Each wrist joint needs an output piece that bolts to its gear and carries the next housing. The gear's output face is z = 0, outward positive.

- Gear: output ring 50 mm across, eight M3 threads on a 43.4 mm circle. An O-ring in its face, inside the threads, seals against this part.
- Motor shaft: its 16 mm end needs a lip seal, 22 mm outside and 3 wide, just beyond z = 0.
- Cable tube: 14.05 mm across, pressed in and turning with the output.
- Joint's own housing: bore 70 mm, mouth at z = 4. A PTFE ring, 67 to 70 mm and 2.4 wide, runs there on a 1.5 mm O-ring squeezed to 1.3.
- Next housing: face at z = 5, bore 67 mm and 10 deep, held by six radial M3 screws 4.5 mm beyond its face, at 30, 90, 150, 210, 270 and 320°, counted clockwise as seen from outside. A rubber ring stretched round that housing covers their heads.

Peak torque is 28 N m. Keep out splashes. Grease must stay in the gear. 12,000 a year.

Nearly every neighbour is round and on one axis, and seals and bearings want them concentric. That calls for turning, from 6061-T6 bar, then tumbling and anodising, with the seam's face left bare for earthing.

A 50.04 mm recess, 1.5 mm deep, centres the part on the gear's ring. Eight M3 screws sit in counterbores with 5 mm of metal under their heads. At 28 N m each one's share is 28,000 / (8 × 21.7) = 161 N.

The web is 10 mm thick, which gives the cable tube 6.6 mm of press fit behind the lip seal's seat. Outside, a groove 2.5 mm wide holds the PTFE ring and its O-ring. A 75.6 mm rim covers the housing's mouth with a gap of 0.25 mm.

The next housing slides over a 66.96 mm spigot, 9 mm long. Its wall is 8.5 mm thick, so the radial M3 holes end blind and no water gets in through the threads. A 1 mm O-ring sits between them and the face. It can't stop water that comes in past the screws' heads and runs round the spigot's tip; the rubber ring over the heads does.

The part in FreeCAD (millimetres):

```python
"""Small output flange. Here the gear's output face lies at z = -42, and outward is -z."""

import math
import FreeCAD as App
import Part
from FreeCAD import Vector

PITCH = {2: 0.4, 3: 0.5, 4: 0.7, 5: 0.8, 6: 1, 8: 1.25}
TAP_DRILL = {3: 2.5, 4: 3.3, 5: 4.2, 6: 5, 8: 6.8}
CLEARANCE = {2: 2.2, 3: 3.4, 4: 4.5, 5: 5.5, 6: 6.6, 8: 9}
COUNTERBORE = {3: 6, 4: 7.5}
LEAD_IN = 0.4
SLIP = 0.02  # off the radius of a spigot
GLAND_W, GLAND_DEPTH = 1.4, 0.75  # groove of a static O-ring, in cords

r, end, face = 38, 46, 47  # housing radius; its mouth, the output face
gear_r, gear_face = 35, -42
ring_r = 25
bolt, bolts, out_bolt_r = 3, 8, 21.7
out_grip = 5
nose_seal, tube_r, tube_seat = (11, 3), 6.5, -52

PORT_STEP = 0.2  # the port is this much slimmer than the barrel
SLIDE_T, SLIDE_W, SLIDE_LIP = 1.5, 2.4, 0.8
SLIDE_CORD_GAP = 1.3  # O-ring behind the slide ring, squeezed

# heights that follow from the stack
seal_floor = gear_face - LEAD_IN - nose_seal[1]
slide_groove_r = gear_r - SLIDE_T - SLIDE_CORD_GAP

SOCKET_R = 33.5
SOCKET_DEPTH = 9
CUP_R = 28.5
FLANGE_CUP_R = 25
SEAM_SCREWS = (30, 90, 150, 210, 270, 320)
SEAM_SCREW_AT = 4.5
SEAM_CORD, SEAM_SEAL_AT = 1, 1.2  # O-ring on the spigot, between the seam's face and its screws
DOWN = Vector(0, 0, -1)


def on_circle(r, degrees, z=0):
    return Vector(r * math.cos(math.radians(degrees)), r * math.sin(math.radians(degrees)), z)


def bolt_circle(r, count, z=0):
    return [on_circle(r, (k + 0.5) * 360 / count, z) for k in range(count)]


def corners(profile):
    """A profile's corners are (r, z) or (r, z, chamfer)."""
    out = []
    for k, (r, z, *edge) in enumerate(profile):
        here = Vector(r, 0, z)
        if not edge:
            out.append(here)
            continue
        for step in (-1, 1):
            next_r, next_z = profile[(k + step) % len(profile)][:2]
            way = (Vector(next_r, 0, next_z) - here).normalize()
            out.append(here + way * edge[0])
    return out


def half_section(profile):
    points = corners(profile)
    return Part.Face(Part.makePolygon(points + points[:1]))


def drill(d, depth, place, way=DOWN):
    return Part.makeCylinder(d / 2, depth, place, way)


def drilled_depth(size, depth):
    return depth + 2 * PITCH[size]


def tap(size, depth, place, way=DOWN):
    return [drill(size, depth, place, way),
            drill(TAP_DRILL[size], drilled_depth(size, depth), place, way)]


def seam_spigot(face):
    """From the tip of a screwed seam's spigot, over the groove of its O-ring, to its shoulder."""
    r, floor = SOCKET_R - SLIP, SOCKET_R - GLAND_DEPTH * SEAM_CORD
    low, high = (face - SEAM_SEAL_AT + side * GLAND_W * SEAM_CORD / 2 for side in (-1, 1))
    return [(r, face - SOCKET_DEPTH, LEAD_IN), (r, low), (floor, low), (floor, high), (r, high), (r, face)]


def seam_threads(face):
    """Round a screwed seam whose spigot points to -z."""
    holes = []
    for angle in SEAM_SCREWS:
        place = on_circle(SOCKET_R, angle, face - SEAM_SCREW_AT)
        holes += tap(3, SOCKET_R - CUP_R + 1, place, on_circle(-1, angle))
    return holes


def output_flange_profile():
    """Seam side, seat of the slide ring, the recess that centres it on the gear's rigid ring, and the seats of the shaft's seal and the cable tube."""
    top, slide_r, bore = gear_face + 1.5, gear_r - SLIDE_T, tube_r + 0.5
    lip, seal_r = slide_seat + SLIDE_W + 0.1, nose_seal[0]
    gear_side = [(slide_groove_r, slide_seat), (slide_groove_r, lip), (slide_r + SLIDE_LIP, lip), (slide_r + SLIDE_LIP, top, 1),
                 (ring_r + SLIP, top, LEAD_IN), (ring_r + SLIP, gear_face), (seal_r, gear_face, LEAD_IN), (seal_r, seal_floor), (bore, seal_floor)]
    return [(bore, tube_seat, LEAD_IN), (FLANGE_CUP_R, tube_seat), (FLANGE_CUP_R, -face - SOCKET_DEPTH, LEAD_IN), *seam_spigot(-face),
            (r - PORT_STEP, -face), (r - PORT_STEP, slide_seat), *gear_side]


bolt_seat = gear_face - out_grip
slide_seat = -end - 0.25

flange = half_section(output_flange_profile()).revolve(Vector(0, 0, 0), Vector(0, 0, 1), 360)
holes = [drill(CLEARANCE[bolt], out_grip, place) for place in bolt_circle(out_bolt_r, bolts, gear_face)]
holes += [drill(COUNTERBORE[bolt], bolt_seat - tube_seat, place) for place in bolt_circle(out_bolt_r, bolts, bolt_seat)]
holes += seam_threads(-face)

result = flange.cut(holes).removeSplitter()
Part.show(result)
```
